The pump on our demolition robot draws up to 66 L/min from a 3 mm steel tank. I need the short pipe that takes the oil out through the tank's rear wall.

It is welded into a 42.4 mm hole and points straight back. The suction line carries on along the same axis from a point 40 mm behind the wall's outer face. Oil must move at no more than 1.5 m/s, to spare the pump's inlet. There is only suction in the pipe and the weight of a short hose on it, but the machine shakes hard when its breaker runs. Forty are needed each year.

Oil speed sets the bore. A flow of 66 L/min is 1.1 litres a second, and through a 34 mm bore it moves at 1.2 m/s. A 30 mm bore would give 1.56 m/s, over the limit.

Outside, the pipe is 42 mm, which slips into the 42.4 mm hole. The wall is therefore 4 mm, slightly more than the tank's sheet, so both sides of the weld heat alike and the pipe stands the shaking.

It is 45 mm long: 40 mm outside, 3 mm through the wall and 2 mm proud inside.

It is turned from mild steel S235 tube, one end after the other. All four edges are broken by 1 mm, so there is no burr to come loose into the pump.

The part in CadQuery (millimetres):

```python
"""Suction stub. It stands on z, which points back out of the tank: z = 0 is the end inside the tank, z = 5 the wall's outer face."""

import cadquery as cq


def tube(outside, inside, length, edge=1):
    """A ring with broken edges."""
    return (
        cq.Workplane("XY")
        .circle(outside / 2)
        .circle(inside / 2)
        .extrude(length)
        .faces("<Z or >Z")
        .edges()
        .chamfer(edge)
    )


result = tube(42, 34, 45)
```
